This is the body round a 3 t hoist's rope drum, joining two end plates whose inner faces are 450 mm apart and hanging from a rib along its top. Ribs and brackets bored 320 mm fit round its outside, and a ring 299 mm across travels along the drum inside. Stations run from the middle: the rope drops vertically, 135 mm to the front of the axis, anywhere from -127 to 86 mm; a 50 mm wide arm on the ring reaches out at the front, 11° above the horizontal, between -116 and 155 mm; and rope clamps on the drum at -208 to -158 mm must be reachable with a key. The hook load of 29.4 kN passes through it.

The outside is fixed at 320 mm and the ring inside needs 299 mm, so I use 6 mm sheet, which leaves 4.5 mm of air round the ring. As a beam between its ends the tube sees 29.4 kN × 0.45 m / 4 = 3.3 kN·m. A whole tube of this size has a section modulus of 456 cm³, so that is 7 MPa, and bending leaves ample room to cut a quarter of it away. An open tube is much softer in twist, though; there the end plates and the rib have to keep it stiff.

One window then serves rope, arm and clamps. It starts 22° above the horizontal, about 5 mm clear of the arm, and ends 70° below it, well past where the rope crosses the wall. Lengthwise it runs from -211 mm, just beyond the clamps, to 200 mm. A closed hoop remains at each end for the end plates.

The blank is S235, laser cut while flat, then rolled and welded along one seam. The window takes 411 of the 450 mm, and the strips of 14 and 25 mm beside it would kink if they went through the rolls alone. So the laser leaves the window's panel in on short tabs, which are cut once the seam is welded. The seam lies at the top, under the rib.

The model, in FreeCAD:

```python
"""Casing shell. Rolled, with its seam under the top rib and a window for the rope, the ring's arm and the rope clamps.

The drum's axis is z, y points up and the front is -x; angles run from the back over the top.
"""

import FreeCAD as App
import Part
from FreeCAD import Vector
from math import cos, radians, sin


def polar(radius, *angles):
    return [Vector(radius * cos(radians(a)), radius * sin(radians(a)), 0) for a in angles]


CASING_L = 490
CASING_D = 320
CASING_T = 6
FLANGE_T = 20
SHELL_L = CASING_L - 2 * FLANGE_T
WINDOW_ANGLES, WINDOW_ENDS = (158, 250), (-211, 200)


def ring(inner, outer, start, end):
    base = Vector(0, 0, start)
    return Part.makeCylinder(outer / 2, end - start, base).cut(Part.makeCylinder(inner / 2, end - start, base))


def outline(corners):
    """A flat outline through corners, counter-clockwise."""
    return Part.Face(Part.makePolygon([*corners, corners[0]]))


shell = ring(CASING_D - 2 * CASING_T, CASING_D, -SHELL_L / 2, SHELL_L / 2)
sector = outline([Vector(0, 0, 0), *polar(CASING_D, WINDOW_ANGLES[0], sum(WINDOW_ANGLES) / 2, WINDOW_ANGLES[1])])
sector.translate(Vector(0, 0, WINDOW_ENDS[0]))
window = sector.extrude(Vector(0, 0, WINDOW_ENDS[1] - WINDOW_ENDS[0]))

result = shell.cut(window).removeSplitter()
Part.show(result)
```
